Each of a toy robot's six legs needs a hip joint that swings level and also lets the leg's upper link rise and fall. With 200,000 robots that makes 1.2 million a year.

Origin: the crossing of the upright swing axis with the level plane of the lift axis; y points to the chassis.

- Chassis: a window 17 mm wide and 11 mm high, centred on the origin. Its floor and its lintel each have an upright greased bore of 3.35 mm on the swing axis, in ABS. The lintel is lowered on last, and its bore has a 0.6 mm chamfer at the mouth.
- Upper link: a fork with cheeks 8.2 mm apart, on a 2.5 mm steel pin. The pin's axis is level, across the leg, at y = −6.5.
- Motion: 11° each way in swing, about 8° each way in lift, 1.5 times a second.
- Load: a child's 70 N pull at the foot arrives as up to 150 N along the link.

Six have to be stood up at once before the lintels come down, so make them easy to find with the bores.

Two axes cross within 6.5 mm, so I make both bearings in one piece. Acetal runs well in the ABS bores and on the steel pin, and at this volume it is injection moulded, parted through the upright pins.

The swing axis is a 3.2 mm pin that stands out 3 mm above and below a body 10.6 mm high. That leaves 0.2 mm above and below in the window. Under 150 N each pin carries 75 N over 8 mm², about 9 MPa in shear. Bending asks more: the load sits about 1.6 mm out from the body, which makes 120 N·mm and about 37 MPa at the pin's root. Acetal yields at some 65 MPa, so plastic pins will do and no steel is needed here. Their ends have 0.6 mm chamfers, which together with those of the lintels' bores lead them in as the lintels come down on all six.

A web 3.6 mm thick tapers outward to a barrel 8 mm wide and 5.7 mm in diameter, bored 2.6 mm for the link's pin. The width fills the fork with 0.1 mm a side, so the leg can't wobble much. The slim web leaves room in the window for the swing.

CAD program (build123d, mm):

```python
"""Knuckle. Swings on its two upright pins, and carries the upper link on its barrel; -y points away from the chassis."""

import math
from build123d import *

PIN_D = 2.5
PIN_RUN = PIN_D + 0.1
EYE_W = 8
EYE_R = 2.9
KNUCKLE_L = 6.5
KNUCKLE_HALF = 5.3
KNUCKLE_PIN_D = 3.2
KNUCKLE_LEAD = 0.6
ACROSS = Plane.YZ  # sketches in (y, z), built along x
CUT = Mode.SUBTRACT


def slope(degrees):
    return math.tan(math.radians(degrees))


def peg(d, root, tip, at=(0, 0), plane=Plane.XY, draft=0.6):
    """A boss or a cored hole: d across at height tip, and wider by its draft toward root."""
    base = Plane(plane.from_local_coords((*at, root)), x_dir=plane.x_dir, z_dir=plane.z_dir * math.copysign(1, tip - root))
    h = abs(tip - root)
    return Solid.make_cone(d / 2 + h * slope(draft), d / 2, h, base) if draft else Solid.make_cylinder(d / 2, h, base)


def hole(d, start, end, at=(0, 0), plane=Plane.XY):
    """A hole that a straight core pin makes."""
    return peg(d, start, end, at, plane, 0)


plate = [(1.8, -KNUCKLE_HALF), (1.8, KNUCKLE_HALF), (-2.2, KNUCKLE_HALF), (-KNUCKLE_L, EYE_R - 0.3), (-KNUCKLE_L, 0.3 - EYE_R), (-2.2, -KNUCKLE_HALF)]
with BuildPart() as knuckle:
    Cylinder(KNUCKLE_PIN_D / 2, 2 * KNUCKLE_HALF + 6)
    chamfer(knuckle.edges().filter_by(GeomType.CIRCLE), KNUCKLE_LEAD)
    with BuildSketch(ACROSS):
        Polygon(*plate, align=None)
    extrude(amount=1.8, both=True)
    add([peg(2 * EYE_R - 0.1, 0, way * EYE_W / 2, (-KNUCKLE_L, 0), ACROSS) for way in (1, -1)])
    add(hole(PIN_RUN, -EYE_W, EYE_W, (-KNUCKLE_L, 0), ACROSS), mode=CUT)

result = knuckle.part
```
